Elastic loops pull a wallet's two halves onto a stack of cards. This is the front half's inner part; cards bear on its back. Seen from the front, the origin is the middle of its 86 × 54 mm outline (corners R3.5; thumb notch R10 at 4, −27, blended R3).

- Cover: M2 screws reach 2 mm in at (±38.5, ±22.5), (0, 22.5), (−8, −22.5), (16, −22.5).
- Each loop: two 0.5 mm plies round a 1 × 14 mm pin, pulling up to 7 N. It must slide, and its pin must stay put before the cover is on.
- 8 mm loop: over the left edge to (14.3, 16).
- 5 and 10 mm loops: over the bottom edge to (−20, 4.8) and (31, 15.3).
- Hook lips, 16.5 mm wide: 3 mm in from both ends at y = 1, down to 0.75 mm behind the cover.
- Cards enter from the top.
- Screens 13.56 MHz; at most 20 g; sweat.
- 20,000 yearly.

The frame must anchor three loops, take threads and block a reader, so it is 6061-T6 aluminium: blanked from strip, milled, tapped, tumbled and anodised against sweat.

Pin and two plies need 2.0 mm. A 1.9 mm groove lets the cover nip them there, and in 2.5 mm strip it leaves a 0.6 mm floor. The screws get 2 mm of thread and stop 0.5 mm short of the cards.

Grooves are 1 mm wider than the tape, so it slides. Each pin seat is 18 × 6 mm at its floor, with walls leaning in by 30°, so the pull holds the pin down without the cover. At the edge the tape turns over an R1 sill across its full width.

Nooks 17 mm wide, 5 mm long and 1 mm deep clear the hook lips. A 1.2 mm chamfer along the top guides cards in. Two pockets remove 4.6 g; without them the frame would weigh about 22 g.

CAD program (CadQuery, mm):

```python
"""Front frame."""

import math
import cadquery as cq

LENGTH, HEIGHT, CORNER_R = 86, 54, 3.5
NOTCH_X, NOTCH_R, NOTCH_BLEND = 4, 10, 3  # the thumb notch lies right of the middle
FRAME_T, FRAME_BREAK = 2.5, 0.3  # takes one diameter of thread, with the tips 0.5 under the card face
LEAD_IN = 1.2  # a card on this chamfer wedges the halves apart
POCKETS = [(NOTCH_X, -6.5, 39, 17), (-30.5, -8.5, 12, 21)]  # middle and size; they lighten the frames
POCKET_R = 2.5
SCREW_INSET, NOTCH_SCREWS = 4.5, 24
SCREW_D = 2
LOOPS = {  # tape width; the groove's mouth and way in; from the mouth to the pin's seat
    "Main band": (8, -LENGTH / 2, 16, 0, 59),
    "Left stop strap": (5, -20, -HEIGHT / 2, 90, 33.5),
    "Right stop strap": (10, 31, -HEIGHT / 2, 90, 44),
}
WEB_T, BITE = 0.5, 0.1  # one ply; stretched webbing is drawn so far into what it presses on
PIN_D = 1
SEAT_L, SEAT_W, UNDERCUT = 18, 6, 30  # the loop draws its pins under the dovetail walls of their seats
GROOVE_DEPTH, GROOVE_PLAY, GROOVE_END = PIN_D + 2 * WEB_T - BITE, 1, 3.5
SILL_L, SILL_DEPTH, SILL_R = 3, 1.4, 1  # the elastic leaves each groove over a rounded sill
FLARE_R = 2  # the walls stand back beside the rounding
STRAP_Y = 1
HOOK_T = 0.5
TONGUE_W = 16.5
LIP_PLAY = 0.25
NOOK_W, NOOK_DEPTH = TONGUE_W + 2 * LIP_PLAY, HOOK_T + 2 * LIP_PLAY  # both halves have a nook for a lip at each end
NOOK_L = 5


def screw_places():
    x, y = LENGTH / 2 - SCREW_INSET, HEIGHT / 2 - SCREW_INSET
    beside_notch = [(NOTCH_X + side * NOTCH_SCREWS / 2, -y) for side in (1, -1)]
    return [(-x, y), (0, y), (x, y), (x, -y), *beside_notch, (-x, -y)]


def mouth(x, y, heading):
    """Where a loop leaves the frame, with X running into its groove."""
    return cq.Location((x, y, FRAME_T), (0, 0, 1), heading)


def recesses():
    """Place, length, width and depth of each groove, sill, nook and pocket in a frame."""
    found = {}
    for name, (tape, x, y, heading, reach) in LOOPS.items():
        place, length, width = mouth(x, y, heading), reach + GROOVE_END - SILL_L, tape + GROOVE_PLAY
        found[f"{name} groove"] = place * cq.Location((SILL_L + length / 2, 0, 0)), length, width, GROOVE_DEPTH
        found[f"{name} sill"] = place * cq.Location((SILL_L, 0, 0)), 2 * (SILL_L + POCKET_R), width, SILL_DEPTH
    for n, side in enumerate((1, -1), 1):
        place = cq.Location((side * LENGTH / 2, STRAP_Y, FRAME_T), (0, 0, 1), 90)
        found[f"Nook {n}"] = place, NOOK_W, 2 * NOOK_L, NOOK_DEPTH
    for n, (x, y, length, width) in enumerate(POCKETS, 1):
        found[f"Pocket {n}"] = cq.Location((x, y, FRAME_T)), length, width, GROOVE_DEPTH
    return found


def sill_rounding(width):
    """What is cut away at a groove's mouth, under the whole width of the elastic."""
    x, z = SILL_R - FLARE_R, -SILL_DEPTH - SILL_R
    end, diagonal = width / 2, FLARE_R * math.sqrt(0.5)
    flare = (
        cq.Workplane("XY", origin=(x, 0, z))
        .slot2D(width + 2 * FLARE_R, 2 * FLARE_R, 90)
        .extrude(SILL_DEPTH + SILL_R)
    )
    rim = (
        cq.Workplane("XY", origin=(x, 0, z))
        .moveTo(0, -end - FLARE_R)
        .threePointArc((diagonal, -end - diagonal), (FLARE_R, -end))
        .lineTo(FLARE_R, end)
        .threePointArc((diagonal, end + diagonal), (0, end + FLARE_R))
        .wire()
    )
    rounding = cq.Workplane("YZ", origin=(x, -end - FLARE_R, z)).circle(SILL_R).sweep(rim)
    return flare.cut(rounding)


part = (
    cq.Workplane("XY")
    .rect(LENGTH, HEIGHT)
    .extrude(FRAME_T)
    .edges("|Z")
    .fillet(CORNER_R)
    .cut(cq.Workplane("XY").center(NOTCH_X, -HEIGHT / 2).circle(NOTCH_R).extrude(FRAME_T))
)
part = (
    part.edges("|Z")
    .edges(
        cq.selectors.BoxSelector(
            (NOTCH_X - NOTCH_R - 1, -HEIGHT / 2 - 1, -1),
            (NOTCH_X + NOTCH_R + 1, -HEIGHT / 2 + 1, FRAME_T + 1),
        )
    )
    .fillet(NOTCH_BLEND)
)
part = part.faces("<Z").edges().chamfer(FRAME_BREAK)

for place, length, width, depth in recesses().values():
    recess = cq.Workplane(cq.Plane(place)).rect(length, width).extrude(-depth).edges("|Z").fillet(POCKET_R)
    part = part.cut(recess)

for tape, x, y, heading, reach in LOOPS.values():
    place = mouth(x, y, heading)
    seat = place * cq.Location((reach, 0, -GROOVE_DEPTH))
    part = part.cut(
        cq.Workplane(cq.Plane(seat)).slot2D(SEAT_L, SEAT_W, 90).extrude(GROOVE_DEPTH, taper=UNDERCUT)
    )
    part = part.cut(cq.Workplane(obj=sill_rounding(tape).val().moved(place)))

lead_in = (
    cq.Workplane("YZ", origin=(0, HEIGHT / 2, 0))
    .polyline([(0, 0), (0, LEAD_IN), (-LEAD_IN, 0)])
    .close()
    .extrude(LENGTH / 2, both=True)
)
part = part.cut(lead_in)

screws = cq.Workplane("XY").pushPoints(screw_places()).circle(SCREW_D / 2).extrude(FRAME_T)
result = part.cut(screws)
```
